This is the main body of a vacuum transmitter. Heights are from the flange face.

The face is DN 16 KF, ISO 2861. Its clamp needs 20 mm of height and takes a 20 mm neck. Inside, a 24 × 2 O-ring seals against a ceramic cell, 30 mm across and free over 22 mm, which must not touch the body. A 32.3 mm sleeve surrounds it. From the cell's underside to the sleeve's top is 9.82 mm, and there an M35 × 1 ring, 5.5 mm high, must stop hard.

A cover rests at 35, with a 45.8 mm mouth. Above 44 its bore is 44.7 mm, for a 42 × 1.5 O-ring. Its M2 screws enter radially at 39.5, at 10° and 190°. Two M2 studs, 4 mm long, stand at 49, 19.3 mm off the axis at 0° and 180°. Leave a 9 mm label band below the cover.

Gas space under 4 cm³, water vapour, vacuum to 6 bar absolute. 2,000 a year.

Everything but the screw holes is round, so I turn it from stainless 303 bar, which cuts well and bears water vapour.

A 10 mm bore in a 16 mm neck leaves 3 mm of wall and keeps the gas space near 3.4 cm³; a 12 mm bore would exceed 4. The collar starts at 25, clear of the clamp, and gives the label a 9.4 mm band between its chamfers.

The pocket is 32.5 mm wide with its floor at 33. The seal groove is 1.25 mm deep. With the ring's shoulder at 43.12 the cell hangs 0.3 mm above the floor, so the cord is squeezed to 1.55 mm, or 22.5%. The groove's inner wall, 24 mm across, backs the seal against vacuum. A 2 mm relief lets the threading tool run out above the shoulder.

The cover's seal groove is 42.4 mm across, which squeezes that cord 22%. The cover screws' holes are blind and lie below it, so they open no path for water.

CAD program (build123d, mm):

```python
"""Flange body."""

from math import radians, tan
from build123d import *

KF_D, KF_RIM, KF_TAPER, KF_RECESS_D, KF_RECESS = 30, 3, 15, 17.2, 2.5
NECK_D, NECK_FILLET, EDGE = 16, 1, 0.3
COLLAR_D, COLLAR_Z, COLLAR_TOP = 48, 25, 35
SPIGOT_D, SPIGOT_H, LIP_D, BODY_TOP, LEAD_IN, LEAD_IN_H = 45.4, 6.5, 44.4, 49, 0.6, 1.6
COVER_GROOVE_D = 42.4
COVER_GROOVE_Z = 44.2
COVER_GROOVE_W = 2.1
BORE_D, CONE_D, CONE_H = 10, 22, 1.8
POCKET_D, FLOOR_Z, CELL_LIFT = 32.5, 33, 0.3  # the cell rides on its seal, clear of the steel
SEAL_D = 24
SEAL_GROOVE_W = 2.7
SEAL_GROOVE_H = 1.25
THREAD_D = 35
RELIEF_D = 35.2
RELIEF_W = 2
SCREW_D, SCREW_PITCH, SCREW_R, TAP_DEPTH, TAP_RUNOUT = 2, 0.4, 19.3, 4.8, 1.2
FIXING_ANGLE, FIXING_Z, FIXING_DEPTH = 10, 39.5, 3.6  # cover screws
DIAPHRAGM_T = 0.4
GAP = 0.02
BASE_T = 5
SHIELD_T = 0.4
DECOUPLER_H = 4
WALL = 2.25


def fixings(radius, height=FIXING_Z, angle=FIXING_ANGLE):
    """Two opposite places on a cylinder, facing outward."""
    return [Rotation(0, 0, angle + turn) * Location((radius, 0, height), (0, 90, 0)) for turn in (0, 180)]


CELL_Z = FLOOR_Z + CELL_LIFT
BASE_Z = CELL_Z + DIAPHRAGM_T + GAP
CELL_TOP = BASE_Z + BASE_T
SHOULDER_Z = CELL_TOP + SHIELD_T + DECOUPLER_H
SPIGOT_TOP = COLLAR_TOP + SPIGOT_H
NECK_Z = KF_RIM + (KF_D - NECK_D) / 2 * tan(radians(KF_TAPER))
SCREWS = [(SCREW_R, 0), (-SCREW_R, 0)]


def corners(sketch, *points):
    """The corners of a sketch that lie at these points."""
    return [sketch.vertices().sort_by_distance(point)[0] for point in points]


with BuildPart() as body:
    with BuildSketch(Plane.XZ) as outside:
        Polygon((0, 0), (KF_D / 2, 0), (KF_D / 2, KF_RIM), (NECK_D / 2, NECK_Z), (NECK_D / 2, COLLAR_Z),
                (COLLAR_D / 2, COLLAR_Z), (COLLAR_D / 2, COLLAR_TOP), (SPIGOT_D / 2, COLLAR_TOP),
                (SPIGOT_D / 2, SPIGOT_TOP), (LIP_D / 2, SPIGOT_TOP + LEAD_IN_H), (LIP_D / 2, BODY_TOP - LEAD_IN_H),
                (LIP_D / 2 - LEAD_IN, BODY_TOP), (0, BODY_TOP), align=None)
        fillet(corners(outside, (NECK_D / 2, NECK_Z), (NECK_D / 2, COLLAR_Z)), NECK_FILLET)
        chamfer(corners(outside, (KF_D / 2, 0), (COLLAR_D / 2, COLLAR_Z), (COLLAR_D / 2, COLLAR_TOP)), EDGE)
        with Locations((COVER_GROOVE_D / 2, COVER_GROOVE_Z)):
            Rectangle(WALL, COVER_GROOVE_W, align=Align.MIN, mode=Mode.SUBTRACT)
    revolve(axis=Axis.Z)
    # Centring recess, gas passage, cell pocket, and the M35 ring's stop shoulder and thread
    with BuildSketch(Plane.XZ):
        Polygon((0, 0), (KF_RECESS_D / 2, 0), (KF_RECESS_D / 2, KF_RECESS), (BORE_D / 2, KF_RECESS),
                (BORE_D / 2, FLOOR_Z - CONE_H), (CONE_D / 2, FLOOR_Z), (POCKET_D / 2, FLOOR_Z), (POCKET_D / 2, SHOULDER_Z),
                (RELIEF_D / 2, SHOULDER_Z), (RELIEF_D / 2, SHOULDER_Z + RELIEF_W), (THREAD_D / 2, SHOULDER_Z + RELIEF_W),
                (THREAD_D / 2, BODY_TOP), (0, BODY_TOP), align=None)
    revolve(axis=Axis.Z, mode=Mode.SUBTRACT)
    # The groove's inner wall backs the seal against vacuum
    with BuildSketch(Plane.XY.offset(FLOOR_Z)):
        Circle(SEAL_D / 2 + SEAL_GROOVE_W)
        Circle(SEAL_D / 2, mode=Mode.SUBTRACT)
    extrude(amount=-SEAL_GROOVE_H, mode=Mode.SUBTRACT)
    # Blind tapped holes for the studs and, outside the cover seal, for the cover screws
    for places, depth in ([(x, y, BODY_TOP) for x, y in SCREWS], TAP_DEPTH), (fixings(SPIGOT_D / 2), FIXING_DEPTH):
        with Locations(*places):
            Hole(SCREW_D / 2, depth)
            Hole((SCREW_D - SCREW_PITCH) / 2, depth + TAP_RUNOUT)

result = body.part
```
